A servo motor stands under a hollow reducer, shaft up, and must drive its input at up to 4,800 rpm with about 6 N m at peak. Heights are from the motor's flange, x runs through the key, and the shaft is the axis.

- Motor shaft: Ø19, free from z 4 to z 35, with a 6 mm key from z 19 to z 33.
- Reducer input: end face at z 33, outside Ø54, six M4 threads 4.5 mm deep on a 45 mm circle.
- Both shafts have their own bearings. Neither may be pushed along its axis, whatever the length tolerances.
- The housing round it is Ø70 up to z 10 and Ø115 above.
- After assembly a 3 mm hexagon key can enter only along y, at x −13.75, z 14.
- Dry, indoors; 600 a year.

The two shafts must turn as one, yet be free to settle lengthwise before they are locked. So this piece is screwed to the reducer and slides on the motor shaft until a clamp screw fixes it. It is turned from C45 steel.

The flange is Ø58 and 6 mm thick under the input's face; M4 × 10 screws then reach 4 mm into the 4.5 mm threads. A 2 mm rim fits round the Ø54 end and centres it.

Below the flange a Ø36 hub reaches down to z 8. The keyway carries the torque: 6 N m at 9.5 mm is about 630 N. The clamp only has to stop creep and rattle.

A 3 mm slit runs up to z 20, and a 1.5 mm cross cut above it frees half the hub from the flange. That half can close on the shaft without bending the flange. The M4 clamp screw lies at x −13.75, z 14, in line with the key's way in.

The model, in build123d:

```python
"""Shoulder coupling. Screwed to the reducer's input. It is keyed to the motor's shaft and clamped wherever that ends, so that no bearing is pushed along."""

import math
from collections import namedtuple
from build123d import *

LEAD_IN = 0.5
CLEAR = {3: 3.4, 4: 4.5, 5: 5.5, 6: 6.6, 8: 9}


def circle_of(diameter, count, start=0):
    angles = [math.radians(start + 360 * k / count) for k in range(count)]
    return [(diameter / 2 * math.cos(a), diameter / 2 * math.sin(a)) for a in angles]


Unit = namedtuple("Unit", "size flange_d flange_t pcd screw body depth out_z out_d out_pcd length bore shaft in_d in_pcd in_screw")
J1_UNIT = Unit(32, 147, 11, 132, 5, 115, 32.5, 25, 97, 72, 65.5, 36, 44, 54, 45, 4)
INPUT_PROUD = 1
BELL_H = 72.5
COUPLING_D, COUPLING_FROM, COUPLING_FLANGE_D, COUPLING_FLANGE_T, COUPLING_RIM = 36, 8, 58, 6, 2  # from the motor's flange
COUPLING_SLIT, COUPLING_CUT, COUPLING_SCREW_AT = 3, (20, 1.5), (-13.75, 5, 14)
Frame = namedtuple("Frame", "size pilot pcd screw flange shaft shaft_l key key_l")
FRAME_80 = Frame(80, 70, 90, 6, 8, 19, 35, 6, 14)
DOWN = (Align.CENTER, Align.CENTER, Align.MAX)


def on(points, z=0):
    """Places on a face that looks up."""
    return [Pos(x, y, z) for x, y in points]


def facing(way, points):
    return [Plane(point, z_dir=way).location for point in points]


def drill(places, d, depth):
    with Locations(*places):
        Cylinder(d / 2, depth, align=DOWN, mode=Mode.SUBTRACT)


def section(points, breaks=(), size=LEAD_IN):
    """A closed outline in the XZ plane, with the corners numbered in breaks chamfered."""
    with BuildSketch(Plane.XZ) as outline:
        with BuildLine():
            Polyline(*broken(points, breaks, size), close=True)
        make_face()
    return outline.sketch


def broken(points, breaks, size=LEAD_IN):
    out = []
    for k, p in enumerate(points):
        beside = (points[k - 1], points[(k + 1) % len(points)])
        out += [tuple(a + (b - a) * size / math.dist(p, q) for a, b in zip(p, q)) for q in beside] if k in breaks else [p]
    return out


def input_screws(unit):
    return circle_of(unit.in_pcd, 6)


def input_end(unit):
    return unit.out_z + INPUT_PROUD - unit.length


COUPLING_SCREW = facing((0, 1, 0), [COUPLING_SCREW_AT])[0]
COUPLING_FACE = BELL_H + input_end(J1_UNIT)
COUPLING_SEAT, COUPLING_TOP = COUPLING_FACE - COUPLING_FLANGE_T, COUPLING_FACE + COUPLING_RIM
COUPLING_SECTION = [(FRAME_80.shaft / 2, COUPLING_FROM), (COUPLING_D / 2, COUPLING_FROM), (COUPLING_D / 2, COUPLING_SEAT), (COUPLING_FLANGE_D / 2, COUPLING_SEAT),
                    (COUPLING_FLANGE_D / 2, COUPLING_TOP), (J1_UNIT.in_d / 2, COUPLING_TOP), (J1_UNIT.in_d / 2, COUPLING_FACE), (FRAME_80.shaft / 2, COUPLING_FACE)]
COUPLING_BREAKS, CLAMP_SINK_D = (0, 1, 3, 5), 7.5


def clamp_screw_hole(place, grip, through):
    """For the M4 screw across a slit; place is the seat of its head."""
    drill([place * Pos(0, 0, through)], CLAMP_SINK_D, through)
    drill([place], CLEAR[4], grip)
    drill([place], 4, through)


def keyway_top(frame):
    return frame.shaft / 2 + frame.key * 0.47


def keyway(frame):
    """DIN 6885, through a hub, toward +x."""
    Box(keyway_top(frame), frame.key, 200, align=(Align.MIN, Align.CENTER, Align.CENTER), mode=Mode.SUBTRACT)


with BuildPart() as coupling:
    revolve(section(COUPLING_SECTION, COUPLING_BREAKS), Axis.Z)
    keyway(FRAME_80)
    Box(COUPLING_D, COUPLING_SLIT, COUPLING_CUT[0], align=(Align.MAX, Align.CENTER, Align.MIN), mode=Mode.SUBTRACT)
    with Locations((0, 0, COUPLING_CUT[0])):
        Box(COUPLING_D, 2 * COUPLING_D, COUPLING_CUT[1], align=(Align.MAX, Align.CENTER, Align.MIN), mode=Mode.SUBTRACT)
    clamp_screw_hole(COUPLING_SCREW, COUPLING_SCREW_AT[1], COUPLING_D)
    drill(on(input_screws(J1_UNIT), COUPLING_FACE), CLEAR[J1_UNIT.in_screw], COUPLING_FLANGE_T)

result = coupling.part
```
